- Closes the back of a plastic terminal block and keeps six contacts from being pushed out; mating presses on them with about 30 N in all.
- Datum: centre of the block's back face, z into the block, in mm. The block is 25.6 × 17.6.
- Six square cells, 6.8 wide at the mouth, at x 0 and ±8, y ±4.15. The contacts' backs lie at z 5.
- A bent leaf, 2.2 wide, stands 1.2 behind each contact on its centre line. It must not turn.
- Wires to 2.5 mm² enter pockets 3.2 across, centred at y ±3.25.
- At each end a barb, 4 wide and 0.6 proud, has its catch face at z 9. Free room beyond: |x| 16, z 12.5, but a 4 mm screw at y 0, z 6 reaches in to |x| 14.2; it is fitted after this part.
- Fitted by hand without tools. 500 V; 100 °C.
- 200,000 a year.

Tool-free fitting and the two barbs suggest a snap lid. The plate is 1.5 mm thick and carries six plugs that rise 4.8 mm into the cells and stop 0.2 mm short of the contacts. They back up each contact directly.

Grooves 2.6 mm wide and 1.2 mm deep across the plugs hold the bent leaves in line. The wire holes are 3.8 mm, set toward the middle to meet the offset pockets, and open to 5 mm at the back to gather the strands.

A loop at each end, 1.2 mm thick, springs 0.5 mm over its barb. Sprung out, it would strike the 4 mm screw, so the part must go on before that screw. With about 10 mm of free length the strain is 1.5 × 1.2 × 0.5 / 10², or 0.9 %, which polycarbonate takes. The eyes run open through the plate, so a plain two-plate mould forms them without slides. The material is flame-retardant PC V0.

CAD program (build123d, mm):

```python
"""Retainer. Plugs the cells behind the contacts; its two loops snap over the barbs. z = 0 lies on the terminal block."""

from build123d import *

PITCH, COLUMNS, ROWS, DRAFT = 8, 3, 2, 0.5
BACK, BACK_Z, CELL = (25.6, 17.6, 1.5), -13, 6.5  # terminal block with a square cell for each contact
BARB_Z = -4
BARB_W = 4
COVER_T, WIRE_ENTRY_D, ENTRY_OFFSET, LOOP_T, LOOP_BAR, FIT = 1.5, 3.8, 0.4, 1.2, 1.8, 0.1  # retainer
TERMINAL_L = 10
LEAF_T = 0.3
LEAF_W = 2.2
LEAF_BEND = 0.9
BRACKET_T = 1.5
STRIP_T = 0.5
SEAT_Z = BRACKET_T + STRIP_T
LOOP_X, LOOP_W = (BACK[0] + LOOP_T) / 2 + FIT, BARB_W + 4 * FIT + 2 * LOOP_BAR
CATCH_Z = BARB_Z - BACK_Z + 2 * FIT
PLUG_H = SEAT_Z - TERMINAL_L - 2 * FIT - BACK_Z
DOWN = (Align.CENTER, Align.CENTER, Align.MAX)
CELLS = GridLocations(PITCH, PITCH + LEAF_T, COLUMNS, ROWS).local_locations


def outline(*corners):
    """A face through corners (x, y) or (x, y, radius)."""
    with BuildSketch() as face:
        Polygon(*[c[:2] for c in corners], align=None)
        for x, y, radius in (c for c in corners if len(c) == 3):
            fillet(face.vertices().sort_by_distance((x, y, 0))[0], radius)
    return face.sketch if face.face().normal_at().Z > 0 else Sketch([-face.face()])


def turned(*corners):
    """A solid of revolution about z through corners (r, z) or (r, z, radius)."""
    with BuildPart() as body:
        with BuildSketch(Plane.XZ):
            add(outline(*corners))
        revolve(axis=Axis.Z)
    return body.part


def loop_windows():
    """The eyes of the retainer's loops, open through its plate so that the mould needs no slide."""
    with BuildPart() as windows:
        with BuildSketch(Plane.XY.offset(CATCH_Z)):
            with GridLocations(2 * LOOP_X, 0, 2, 1):
                Rectangle(LOOP_T + 2 * FIT, BARB_W + 4 * FIT)
        extrude(amount=-CATCH_Z - COVER_T, taper=-DRAFT)
    return windows.part


def wire_entries():
    """Six funnels, each set over toward its contact's pocket."""
    r = WIRE_ENTRY_D / 2
    with BuildPart() as entries:
        with GridLocations(PITCH, PITCH - 2 * ENTRY_OFFSET, COLUMNS, ROWS):
            add(turned((0, -COVER_T), (r + 0.6, -COVER_T), (r + 0.05, -0.5), (r, PLUG_H), (0, PLUG_H)))
    return entries.part


with BuildPart() as retainer:
    with BuildSketch():
        RectangleRounded(2 * LOOP_X + LOOP_T, BACK[1], BACK[2])
    extrude(amount=-COVER_T)
    with BuildSketch():
        with Locations(CELLS):
            RectangleRounded(CELL + FIT, CELL + FIT, 0.8)
    extrude(amount=PLUG_H, taper=DRAFT)
    with Locations((0, 0, PLUG_H)), GridLocations(PITCH, 0, COLUMNS, 1):  # grooves that key the wire protectors
        Box(LEAF_W + 4 * FIT, BACK[1], LEAF_BEND + LEAF_T, align=DOWN, mode=Mode.SUBTRACT)
    with BuildSketch():
        with GridLocations(2 * LOOP_X, 0, 2, 1):
            Rectangle(LOOP_T, LOOP_W)
    extrude(amount=CATCH_Z + LOOP_BAR, taper=DRAFT)
    add(loop_windows(), mode=Mode.SUBTRACT)
    add(wire_entries(), mode=Mode.SUBTRACT)

result = retainer.part
```
